A robot's neck folds by walking a motor-driven pinion round this gear, which a friction clutch holds on a fixed shaft.

Requirements, from the shaft's axis:
- Pinion: 14 teeth, module 1.25, 20° pressure angle, profile shift +0.4, centres 43.75 away. The ratio is 4:1.
- Clutch: a greased bronze lining, 58 outside and 46 inside, presses on each side face with 1950 N. The gear slips between them at 12 N m.
- A plain bush, 20 x 23 x 10 long, is pressed into the gear and runs on the shaft.
- The surrounding case has a radius of 36.5.
- Motion: 110° back and forth at 15 deg/s, greased.
- Quantity: 1,000 a year.

The ratio gives 56 teeth. The pinion's +0.4 shift is answered with −0.4 here, which keeps the centres at 43.75. The tip diameter is then 1.25 x (56 + 2 − 0.8) = 71.5, 0.75 clear of the case all round.

At 12 N m the tooth force is 12/0.035 = 343 N. With a face of 12 the root sees about 65 MPa. The flanks are the harder case, at an estimated 680 MPa, and over the same 110° for as long as the clutch holds. That calls for 42CrMo4, bought quenched and tempered, so nothing distorts after cutting.

The blank is turned and bored to 23 in one chucking, faced to width and hobbed. The face of 12 also covers the 10 mm bush. A chamfer at one end of the bore lets it start straight.

The side faces stay plain, because they are the clutch's friction faces. The tooth roots lie at a radius of 32.9, outside the linings' 29, so the linings bear on full metal.

CAD program (FreeCAD, mm):

```python
"""Fold gear."""

import FreeCAD as App
import Part
from FreeCAD import Vector
from math import acos, cos, degrees, pi, radians, sin, tan

MODULE = 1.25
GEAR_TEETH = 56
PINION_SHIFT = 0.4
BACKLASH = 0.06
GEAR_FACE = 12
GEAR_BORE = 23
LEAD_IN = 0.4


def polar(r, angle):
    return Vector(r * cos(radians(angle)), r * sin(radians(angle)), 0)


def chamfered_bore(d, z0, z1):
    """A seat from its floor z0 to its mouth z1, with a lead-in."""
    seat = Part.makeCylinder(d / 2, z1 - LEAD_IN - z0, Vector(0, 0, z0))
    lead_in = Part.makeCone(d / 2, d / 2 + LEAD_IN, LEAD_IN, Vector(0, 0, z1 - LEAD_IN))
    return seat.fuse(lead_in)


def tip_diameter(teeth, shift):
    return MODULE * (teeth + 2 + 2 * shift)


def gear_outline(teeth, shift):
    """Involute teeth of 20 degrees, one of them on +x."""
    # each flank is one arc through three points of its involute
    pressure, pitch_r = radians(20), MODULE * teeth / 2
    base, tip = pitch_r * cos(pressure), tip_diameter(teeth, shift) / 2
    root, thick = tip - 2.25 * MODULE, MODULE * (pi / 2 + 2 * shift * tan(pressure)) - BACKLASH

    def flank(r, at, side):
        roll = acos(min(base / r, 1))
        return polar(r, at + side * degrees(thick / pitch_r / 2 + tan(pressure) - pressure - tan(roll) + roll))

    foot = max(root, base)
    radii = (foot, (foot + tip) / 2, tip)
    edges = []
    for at in (360 / teeth * k for k in range(teeth)):
        if root < base:
            edges.append(Part.LineSegment(flank(root, at, -1), flank(base, at, -1)).toShape())
        edges.append(Part.Arc(*[flank(r, at, -1) for r in radii]).toShape())
        edges.append(Part.LineSegment(flank(tip, at, -1), flank(tip, at, 1)).toShape())
        edges.append(Part.Arc(*[flank(r, at, 1) for r in reversed(radii)]).toShape())
        if root < base:
            edges.append(Part.LineSegment(flank(base, at, 1), flank(root, at, 1)).toShape())
        edges.append(Part.Arc(flank(root, at, 1), polar(root, at + 180 / teeth),
                              flank(root, at + 360 / teeth, -1)).toShape())
    return Part.Face(Part.Wire(edges))


gear = gear_outline(GEAR_TEETH, -PINION_SHIFT).extrude(Vector(0, 0, GEAR_FACE))
gear = gear.cut(chamfered_bore(GEAR_BORE, 0, GEAR_FACE))

result = gear
Part.show(result)
```
